Two of these contacts in each instrument, 200 a year, bring high-voltage pulses to a plug-in chamber. Each takes a standard 4 mm plug with spring leaves, 19 mm long, which goes in with about 10 N and comes out again many times. The contact's mouth must lie 8 mm behind the front of a plastic housing, out of a finger's reach. From that front, the housing has an 8.0 mm bore to a depth of 31 mm, then a 4.9 mm hole that opens at 35.5 mm into a terminal space 17 mm deep. There an M4 ring terminal must be connected from behind. Pulses reach 250 A for milliseconds and heat the contact like a steady 2 A.

The contact has to guide a plug, conduct well and end in a terminal, all on one axis, so it is turned in one piece from C360 brass. A 1 µm gold plating over at least 2 µm of nickel keeps the contact surface from tarnishing. Without the nickel, zinc and copper from the brass would creep through the gold.

The body is 7.9 mm in diameter and 23 mm long, and fills the housing's bore up to 8 mm from the front. Its 4 mm hole is 19.5 mm deep, so the plug seats before it touches the bottom. A 90° countersink, 5.2 mm wide, leads the plug in.

Behind the body, a 5 mm knurled neck presses into the 4.9 mm hole. It stops the contact from turning when the terminal is tightened.

An M4 stud follows and stands 9.5 mm into the terminal space. That is enough for one nut that pulls the body against its shoulder and a second that clamps the ring. The plug's push goes into the same shoulder.

The part in OpenSCAD (millimetres):

```openscad
// Plug socket. z = 0 is its mouth, 8 mm behind the housing's front; the stud points down.

$fn = 96;

SOCKET_D = 7.9;
SOCKET_L = 23;
SOCKET_BORE = 19.5;
SOCKET_STUD = 14;
SOCKET_NECK = [5, 3];  // diameter, length

STUD_R = 2;
STUD_CHAMFER = 0.5;
BORE_R = 2;
SINK_R = 2.6;  // 90 degree countersink
eps = 0.01;

// Cylinder that hangs down from z = 0
module under(r, l) {
    translate([0, 0, -l]) cylinder(r = r, h = l);
}

module socket() {
    difference() {
        union() {
            under(SOCKET_D / 2, SOCKET_L);
            under(SOCKET_NECK[0] / 2, SOCKET_L + SOCKET_NECK[1]);
            // Stud with a chamfered tip
            hull() {
                under(STUD_R, SOCKET_L + SOCKET_STUD - STUD_CHAMFER);
                under(STUD_R - STUD_CHAMFER, SOCKET_L + SOCKET_STUD);
            }
        }
        // Countersunk bore
        translate([0, 0, -SOCKET_BORE])
            cylinder(r = BORE_R, h = SOCKET_BORE + eps);
        translate([0, 0, -SINK_R])
            cylinder(r1 = 0, r2 = SINK_R + eps, h = SINK_R + eps);
    }
}

socket();
```
